The rotor of a 100 W servo motor turns at up to 4,500 r/min and gives 0.95 N m at peak. Its shaft is measured from the motor's mounting face, rearward positive. The customer's coupling takes a plain 8 h6 end that reaches to −25 mm, where 88 N acts across it and 59 N along it. It leaves through a 10 mm hole from −2.5 to −1.4. A 10 × 22 × 6 bearing, fitted from the front, spans −0.4 to 5.6; a 6 × 19 × 6 bearing with a 10.2 mm inner ring, fitted from the rear, spans 49 to 55. Between them sit a magnet ring of 17.1 mm bore from 8.5 to 42, and a 2.5 mm thick brass balance ring of 12.5 mm bore against each of its ends. Behind 55 mm, a hub of 6 mm bore is held by an axial M3 screw; its web starts at 62.3 mm. The volume is 100,000 a year.

Coupling, bearings and magnet must all run true to each other, so I make shaft and magnet core from one bar and grind the seats between centres. That takes a 60° centre in each end. The tip has its own; at the rear end the M3 hole takes its place, and a plain mouth would give the grinder's centre only a sharp edge to bear on. So that hole's mouth has a 60° countersink 4.2 mm across, which is 1.5 mm deep, down to the 2.5 mm tap drill, and leaves 5.5 mm of the 7 mm thread whole. C45, quenched and tempered, is strong enough: at the root of the 8 mm end, 22.3 mm from the load, bending is 88 × 22.3 / 50 = 39 MPa. An R0.6 fillet eases that corner.

Diameters rise from both ends to the 17 mm core, so every ring slides on without touching another's seat. A 9.4 mm step passes the front bearing's bore and leaves 0.3 mm in the 10 mm hole. Another of 9.4 mm stops the rear inner ring without reaching past it.

Both bearing seats are k5. The brass rings' seats are about 0.04 mm oversize, because brass grows more than steel when hot. Reliefs 0.8 mm wide let the grinding wheel reach the shoulders. The shaft ends at 62 mm, 0.3 short of the hub's web, so the M3 screw clamps the hub on the bearing.

The model, in CadQuery:

```python
"""Shaft."""

from math import radians, tan
import cadquery as cq

LEAD_IN = 0.3
FRONT_BEARING = (10, 22, 6, 13.8)  # 6900, floating
REAR_BEARING = (6, 19, 6, 10.2)  # 626, fixed
FRONT_BEARING_Z, REAR_BEARING_Z = -0.4, 49
RETAINER_Z = REAR_BEARING_Z + REAR_BEARING[2]
LAMINATIONS, LAMINATION_T = 65, 0.5
STACK = LAMINATIONS * LAMINATION_T
CORE_Z = 9
CORE_END = CORE_Z + STACK
SHAFT_D, SHAFT_TIP, SHAFT_END = 7.995, -25, 62  # 8 h6
STEP_D, STEP_Z, STEP_R = 9.4, -2.7, 0.6
CENTRE_D, CENTRE_PILOT_D, CENTRE_DEPTH = 4.2, 2, 4.5
FRONT_SEAT_D, RING_SEAT_D, REAR_SEAT_D, HUB_SEAT_D = 10.004, 12.54, 6.004, 5.98  # bearing seats k5; ring seats u6, so that the brass stays tight when hot
RELIEF_W, RELIEF_DEPTH, RING_SEAT_END = 0.8, 0.15, 47.8
ROTOR_CORE_D = 17
MAGNET_OVERHANG = 0.5
ROTOR_Z, ROTOR_END = CORE_Z - MAGNET_OVERHANG, CORE_END + MAGNET_OVERHANG
HUB_TAP = (7, 8.5)


def half_section(*points):
    """The section of a round piece, from (radius, z) points."""
    return cq.Workplane("XZ").polyline(points).close()


def tapped_hole(d, pitch, depths):
    """A blind tapped hole from z = 0 down, with the tap drill's end."""
    thread, drilled = depths
    core = (d - pitch) / 2
    return half_section((0, 0), (d / 2, 0), (d / 2, -thread), (core, -thread), (core, -drilled), (0, -drilled - core / tan(radians(59)))).revolve()


def shaft_steps():
    """The shaft's outline from the tip to the encoder end, as (radius, z). The rotor's core is part of it."""
    shoulder = FRONT_BEARING_Z + FRONT_BEARING[2]
    front, seat, core, rear, hub = (d / 2 for d in (FRONT_SEAT_D, RING_SEAT_D, ROTOR_CORE_D, REAR_SEAT_D, HUB_SEAT_D))
    return [(SHAFT_D / 2 - 0.5, SHAFT_TIP), (SHAFT_D / 2, SHAFT_TIP + 0.5), (SHAFT_D / 2, STEP_Z), (STEP_D / 2, STEP_Z),
            (STEP_D / 2, FRONT_BEARING_Z - 0.5), (front, FRONT_BEARING_Z), (front, shoulder), (seat - 0.2, shoulder), (seat, shoulder + 0.4), (seat, ROTOR_Z),
            (core, ROTOR_Z), (core, ROTOR_END), (seat, ROTOR_END), (seat, RING_SEAT_END - 0.4), (seat - 0.2, RING_SEAT_END), (STEP_D / 2, RING_SEAT_END),
            (STEP_D / 2, REAR_BEARING_Z), (rear, REAR_BEARING_Z), (rear, RETAINER_Z), (hub, RETAINER_Z + 0.2), (hub, SHAFT_END - LEAD_IN), (hub - LEAD_IN, SHAFT_END)]


RELIEFS = [(FRONT_SEAT_D, FRONT_BEARING_Z + FRONT_BEARING[2] - RELIEF_W), (RING_SEAT_D, ROTOR_Z - RELIEF_W), (RING_SEAT_D, ROTOR_END), (REAR_SEAT_D, REAR_BEARING_Z)]

cone = (CENTRE_D - CENTRE_PILOT_D) / 2 / tan(radians(30))
shaft = (
    half_section((0, SHAFT_TIP), *shaft_steps(), (0, SHAFT_END))
    .revolve()
    .edges("%CIRCLE")
    .filter(lambda e: abs(e.Center().z - STEP_Z) + abs(e.radius() - SHAFT_D / 2) < 0.01)
    .fillet(STEP_R)
)
for d, z in RELIEFS:
    shaft = shaft.cut(half_section((d / 2 - RELIEF_DEPTH, z), (d / 2, z), (d / 2, z + RELIEF_W), (d / 2 - RELIEF_DEPTH, z + RELIEF_W)).revolve())
# Centre hole in the tip, thread for the encoder hub
shaft = shaft.cut(
    half_section((0, SHAFT_TIP), (CENTRE_D / 2, SHAFT_TIP), (CENTRE_PILOT_D / 2, SHAFT_TIP + cone), (CENTRE_PILOT_D / 2, SHAFT_TIP + CENTRE_DEPTH),
                 (0, SHAFT_TIP + CENTRE_DEPTH + CENTRE_PILOT_D / 2 / tan(radians(59)))).revolve()
)
shaft = shaft.cut(tapped_hole(3, 0.5, HUB_TAP).translate((0, 0, SHAFT_END)))
# The thread's mouth is the rear centre for grinding
shaft = shaft.cut(half_section((0, SHAFT_END - CENTRE_D / 2 / tan(radians(30))), (CENTRE_D / 2, SHAFT_END), (0, SHAFT_END)).revolve())

result = shaft
```
